A robot's shoulder housing is open at the top, and its servo motor must stand there, centred over the reducer. This part closes the housing and carries the motor. Heights are from the housing's top face.

- Housing: 310 mm across, mouth 200 mm, eight M10 threads on a 228 mm circle.
- Above: a motor seat 250 mm across with a 114.3 mm spigot, 4 mm deep. Four M12 screws on a 200 mm circle go through it and must find threads here.
- A gear hub 56 mm across turns in the middle and is drawn out upward with the motor.
- A hose bracket needs a flat upright face 130 mm from the axis, with two M8 threads 40 mm apart at height 14.
- Motor: 19 kg, up to 24 N m.
- 100 a year, in oil mist.

The motor has to stand in line with the reducer, so both locating diameters are turned on one ring. It is plasma-cut from 35 mm S355 plate and turned from both sides to 270 mm across and 28 mm thick. Below, a 4 mm spigot fits the housing's mouth; with it the part is 32 mm high, which leaves 3 mm of the plate for facing. Above, a 114.3 mm recess, 5 mm deep, takes the motor seat.

The motor seat covers the eight M10 screws, so their heads are sunk 11 mm. The M12 threads are 18 mm deep and blind, which keeps chips and oil out of the housing. Their core holes end about 5 mm above the underside.

The 100 mm bore lets the 56 mm hub out with plenty of room. A flat milled 130 mm from the axis takes only 5 mm off the rim and gives the hose bracket a face 73 mm wide.

The part in build123d (millimetres):

```python
"""Shoulder lid."""

import math
from dataclasses import dataclass
from build123d import *

UP = (0, 0, 1)
DOWN = (0, 0, -1)
FRONT = (-1, 0, 0)
NEAR = (0, -1, 0)
CUT = Mode.SUBTRACT
LEAD_IN = 1  # chamfer on bores and spigots
EDGE_BREAK = 0.5
SLIP = 0.04
TURNED = 0.08
PITCH = {3: 0.5, 4: 0.7, 5: 0.8, 6: 1, 8: 1.25, 10: 1.5, 12: 1.75, 16: 2, 20: 2.5}
CLEARANCE = {3: 3.4, 4: 4.5, 5: 5.5, 6: 6.6, 8: 9, 10: 11, 12: 13.5, 16: 17.5, 20: 22}
HEAD = {3: 5.5, 4: 7, 5: 8.5, 6: 10, 8: 13, 10: 16, 12: 18, 16: 24, 20: 30}
COUNTERBORE = {5: 10, 6: 11, 8: 15, 10: 18, 12: 20, 16: 26}
PLUG_PITCH = 1
SMALL_DOWEL = (6, 20)
DOWEL_ROOM = 3
ZERO_PIN = (6, 8)  # at a joint's zero, a gauge with two pins enters a hole in each of its halves


@dataclass
class Holes:
    """A row of like holes: their mouths, the way out of the metal, and their size."""
    at: list
    out: tuple
    d: float
    depth: float
    through: bool = True
    pitch: float = 0
    reamed: bool = False
    sink: tuple = (0, 0)

    def seats(self, lift=0):
        """Where the screws' heads bear, z along the screw."""
        return [Plane(Vector(p) + Vector(self.out) * (lift - self.sink[1]), z_dir=self.out).location for p in self.at]

    def threads(self):
        return [{"male": False, "d": self.d, "pitch": self.pitch, "from": list(p), "to": list(Vector(p) - Vector(self.out) * self.depth)} for p in self.at]


def clear(m, at, out, depth, sunk=0):
    return Holes(at, out, CLEARANCE[m], depth, sink=(COUNTERBORE[m], sunk) if sunk else (0, 0))


def tapped(m, at, out, depth, through=False, pitch=None):
    return Holes(at, out, m, depth, through, pitch or PITCH[m])


def reamed(d, at, out, depth, through=False):
    return Holes(at, out, d, depth, through, reamed=True)


def dowelled(dowel, at, out, through=0):
    """Reamed holes for dowels: blind, or through a wall of the given thickness."""
    return reamed(dowel[0], at, out, through or dowel[1] / 2 + DOWEL_ROOM, bool(through))


def polar(r, *angles):
    return [(r * math.cos(math.radians(a)), r * math.sin(math.radians(a))) for a in angles]


def ring(r, count, first=0):
    return polar(r, *(first + 360 * k / count for k in range(count)))


def grid(us, vs):
    return [(u, v) for u in us for v in vs]


def both(v, middle=0):
    return (middle - v, middle + v)


def on_z(z, spots):
    return [(x, y, z) for x, y in spots]


def on_x(x, spots):
    return [(x, y, z) for y, z in spots]


def radial(angle):
    return (*polar(1, angle)[0], 0)


def on_round(r, angle, *heights):
    """Mouths on a drum's side, and the way out of it."""
    return [(*polar(r, angle)[0], z) for z in heights], radial(angle)


def zero_hole(r, angle, z):
    return reamed(ZERO_PIN[0], *on_round(r, angle, z), ZERO_PIN[1])


FIRST_LINK = 700
SHOULDER_POSE = -19


@dataclass(frozen=True)
class Motor:
    square: float
    pilot: float
    pcd: float
    screw: int
    flange: float
    frame: float  # heights of the stator frame, the brake housing and the encoder cap
    rear: float
    cap: float
    cap_d: float
    shaft: float
    shaft_l: float
    key: tuple
    stator_d: float
    rotor_d: float
    bearing: tuple
    tie: int
    plug: float
    torque: float
    boxed: bool = False  # the encoder's cap is as square as the frame

    @property
    def spots(self):
        return ring(self.pcd / 2, 4, 45)

    @property
    def tie_spots(self):
        return ring(0.52 * self.square, 4, 29)

    @property
    def key_z(self):
        return -self.shaft_l + 6 + self.key[2] / 2

    @property
    def sockets(self):
        """Power, brake and encoder: the foot of each socket on the -x side, and its thread."""
        room, apart = self.rear - self.frame, (0.2 if self.boxed else 0.14) * self.square
        return [((-self.square / 2, -apart, self.frame + 0.45 * room), self.plug),
                ((-self.square / 2, apart, self.frame + 0.72 * room), BRAKE_PLUG),
                ((-self.cap_d / 2, 0, self.cap - 12), SIGNAL_PLUG)]


SIGNAL_PLUG = 12
BRAKE_PLUG = 15
POWER_PLUG = 28
BIG_MOTOR = Motor(186, 114.3, 200, 12, 18, 106, 190, 236, 84, 35, 79, (10, 8, 45), 150, 88, (40, 80, 18), 8, POWER_PLUG, 9.55)
SHELL_Z = (948, 1428)
CROWN_T = 30
TOP_Z = SHELL_Z[1] + CROWN_T
TOP_T = 27
PILOT_DEPTH = 3


@dataclass(frozen=True)
class Tube:
    d: float
    length: float
    wall: float
    neck: float  # diameter of the pockets' floor
    bore: float
    spigot: float
    pocket: float
    bolt_r: float
    screw: int

    @property
    def spots(self):
        """Four screws in each of the four pockets."""
        return polar(self.bolt_r, *(90 * k + a for k in range(4) for a in POCKET_ANGLES))

    @property
    def pin(self):
        return polar(self.bolt_r, 45)

    def holes(self, end):
        z, out = ((0, DOWN), (self.length, UP))[end]
        return clear(self.screw, on_z(z, self.spots), out, TUBE_FLANGE + SEAT_PAD + 1), reamed(PIN_D, on_z(z, self.pin), out, PIN_L / 2 + 3)

    def screw_seats(self, end):
        z, out = ((TUBE_FLANGE, UP), (self.length - TUBE_FLANGE, DOWN))[end]
        return clear(self.screw, on_z(z, self.spots), out, TUBE_FLANGE)

    def stub_holes(self, x, z, way=1):
        return (tapped(self.screw, [(x, way * u, z + v) for u, v in self.spots], (way, 0, 0), 18), reamed(PIN_D, [(x, u, z + v) for u, v in self.pin], (way, 0, 0), PIN_L / 2 + 3))

    @property
    def seat_cuts(self):
        """The flats behind a flange on which the heads bear: across the pocket from, to, and their height over the axis."""
        (u1, v1), (u2, v2), r = *polar(self.bolt_r, *POCKET_ANGLES[2:]), HEAD[self.screw] / 2 + 0.3
        return [(-v1 - r, v1 + r, u1 - r), (v2 - r, v2 + r, u2 - r), (-v2 - r, -v2 + r, u2 - r)]


POCKET_ANGLES = (-30, -10, 10, 30)
TUBE_FLANGE = 15
SEAT_PAD = 1.5
SPIGOT_H = 4
PIN_D = 8
PIN_L = 20
FIRST_START = 190
FIRST_END = 140
FIRST_Z = 1608
FIRST_TUBE = Tube(156, FIRST_LINK - FIRST_START - FIRST_END, 14, 114, 94, 106, 95, 66, 10)


@dataclass(frozen=True)
class Joint:
    motor: Motor
    tube: Tube
    face: float  # height of the reducer's output face; the sizes below are measured from it
    carrier: float
    length: float
    case: float
    flange_d: float
    flange: tuple
    pcd: float
    case_screws: tuple
    out_screws: tuple  # size, radius, and half the angle of each pair
    module: float
    ring: float  # bore of the O-ring on the output face
    d: float  # the housing
    bottom: float
    top: float
    mouth: float
    stub: float
    seal: tuple
    hub_d: float  # the pinion
    motor_z: float
    cycloid: tuple  # radius of the pin ring, of a pin, and the eccentricity
    pose: float  # of the case on the carrier

    @property
    def case_ring(self):
        """Bore and height of the O-ring between case and housing."""
        return self.case - 5, self.flange[1] + 8

    @property
    def web(self):
        return (self.length + 8, self.length + 24)

    @property
    def discs(self):
        middle = (self.length + 10) / 2
        return [(38.2, middle - 0.2), (middle + 0.2, self.length - 28.2)]

    @property
    def pillars(self):
        return 0.42 * self.cycloid[0], ring(0.62 * self.cycloid[0], 3, 60)

    @property
    def case_spots(self):
        return ring(self.pcd / 2, self.case_screws[1], 180 / self.case_screws[1])

    @property
    def out_spots(self):
        return polar(self.out_screws[1], *(a for k in range(3) for a in both(self.out_screws[2], 60 + 120 * k)))

    @property
    def crank_spots(self):
        return ring(self.module * (PINION_TEETH + SPUR_TEETH) / 2, 3)

    @property
    def case_holes(self):
        return clear(self.case_screws[0], on_z(self.flange[0], self.case_spots), DOWN, self.flange[1] - self.flange[0])

    @property
    def out_holes(self):
        return tapped(self.out_screws[0], on_z(0, self.out_spots), DOWN, 1.6 * self.out_screws[0])

    @property
    def seat_holes(self):
        return tapped(self.case_screws[0], on_z(self.flange[1], self.case_spots), DOWN, 2 * self.case_screws[0] + 1)

    @property
    def out_pin(self):
        """Clocks the carrier, between a pair of its screws."""
        return polar(self.out_screws[1], 60)

    @property
    def case_pin(self):
        """Clocks the case in its housing."""
        return dowelled(SMALL_DOWEL, [(self.pcd / 2, 0, self.flange[1])], DOWN)

    @property
    def stub_holes(self):
        return self.tube.stub_holes(self.stub, FIRST_Z - self.face, 1 if self.stub > 0 else -1)

    @property
    def grease_port(self):
        return tapped(8, [(0, -self.d / 2, self.length + 1)], NEAR, (self.d - self.case) / 2 + 1, True, PLUG_PITCH)

    @property
    def zero_hole(self):
        return zero_hole(self.d / 2, -90, self.flange[1] + 12)

    @property
    def shaft_end(self):
        return self.motor_z - self.motor.shaft_l

    @property
    def pinion_top(self):
        return self.shaft_end + self.motor.key[2] + 6

    @property
    def grub_hole(self):
        return tapped(6, [(-self.hub_d / 2, 0, self.motor_z + self.motor.key_z)], FRONT, (self.hub_d - self.motor.shaft) / 2 + 1, True)


PINION_TEETH = 18
SPUR_TEETH = 54
SHOULDER = Joint(BIG_MOTOR, FIRST_TUBE, TOP_Z + TOP_T - PILOT_DEPTH, 204, 104, 240, 280, (28, 53), 260, (12, 12), (16, 78, 14), 1.25, 186, 310, 36, 218, 200, FIRST_START, (30, 52, 8), 56, 258, (100, 4, 1.5), 180 + SHOULDER_POSE)
LID_D = 270
LID_T = 28
LID_BORE = 100
LID_FLAT = 130
LID_SCREWS = (114, 8)
LID_SPOTS = ring(*LID_SCREWS, 22.5)
ARM_SPOTS = grid(both(20), (LID_T / 2,))
LID_HOLES = (clear(10, on_z(LID_T, LID_SPOTS), UP, LID_T, 11), tapped(12, on_z(LID_T, BIG_MOTOR.spots), UP, 18), tapped(8, on_x(-LID_FLAT, ARM_SPOTS), FRONT, 14))


def block(xs, ys, zs, r=0, mode=Mode.ADD):
    """A block between limits, its upright corners rounded by r."""
    with BuildSketch(Plane.XY.offset(zs[0])) as plan:
        with Locations((sum(xs) / 2, sum(ys) / 2)):
            RectangleRounded(xs[1] - xs[0], ys[1] - ys[0], r) if r else Rectangle(xs[1] - xs[0], ys[1] - ys[0])
    extrude(plan.sketch, zs[1] - zs[0], mode=mode)


def rod(d, start, way, length, mode=Mode.ADD):
    with Locations(Plane(start, z_dir=way)):
        Cylinder(d / 2, length, align=(Align.CENTER, Align.CENTER, Align.MIN), mode=mode)


def disc(d, z0, z1, mode=Mode.ADD):
    rod(d, (0, 0, z0), UP, z1 - z0, mode)


def outline(points, plane=Plane.XY):
    """A closed outline; a point's third figure rounds that corner."""
    with BuildSketch(plane) as sketch:
        Polygon(*(p[:2] for p in points), align=None)
        for p in points:
            if len(p) > 2 and p[2]:
                fillet(sketch.vertices().sort_by_distance((*p[:2], 0))[0], p[2])
    return sketch.sketch


def turned(profile, mode=Mode.ADD, at=Plane.XY):
    """A body of revolution from (radius, height) points."""
    revolve(outline(profile, Plane(at.origin, x_dir=at.x_dir, z_dir=-at.y_dir)), Axis(at.origin, at.z_dir), mode=mode)


def seat(d, depth, mouth, out, lead=LEAD_IN):
    """A machined bore with its lead-in."""
    turned([(0, 0), (d / 2 + lead, 0), (d / 2, -lead), (d / 2, -depth), (0, -depth)], CUT, Plane(mouth, z_dir=out))


def spigot(d, height, foot, out, play=SLIP):
    r = (d - play) / 2
    turned([(0, 0), (r, 0), (r, height - LEAD_IN), (r - LEAD_IN, height), (0, height)], at=Plane(foot, z_dir=out))


def drill(*rows):
    """Cuts rows of holes; a blind thread has its core hole three pitches deeper."""
    for row in rows:
        steps = [(row.d, row.depth), row.sink]
        if row.pitch and not row.through:
            steps.append((row.d - row.pitch, row.depth + 3 * row.pitch))
        with Locations(*(Plane(p, z_dir=row.out) for p in row.at)):
            for d, depth in steps:
                if d:
                    Cylinder(d / 2, depth, align=(Align.CENTER, Align.CENTER, Align.MAX), mode=CUT)


def way(frame, direction):
    return [round(v, 4) for v in (frame * Pos(*direction)).position - frame.position]


with BuildPart() as lid:
    disc(LID_D, 0, LID_T)
    chamfer(lid.edges().sort_by(Axis.Z)[-1], EDGE_BREAK)
    spigot(SHOULDER.mouth, SPIGOT_H, (0, 0, 0), DOWN, TURNED)
    disc(LID_BORE, -SPIGOT_H, LID_T, CUT)
    seat(BIG_MOTOR.pilot, SPIGOT_H + 1, (0, 0, LID_T), UP)
    block((-LID_D, -LID_FLAT), both(LID_D), (0, LID_T), mode=CUT)
    drill(*LID_HOLES)

result = lid.part
```
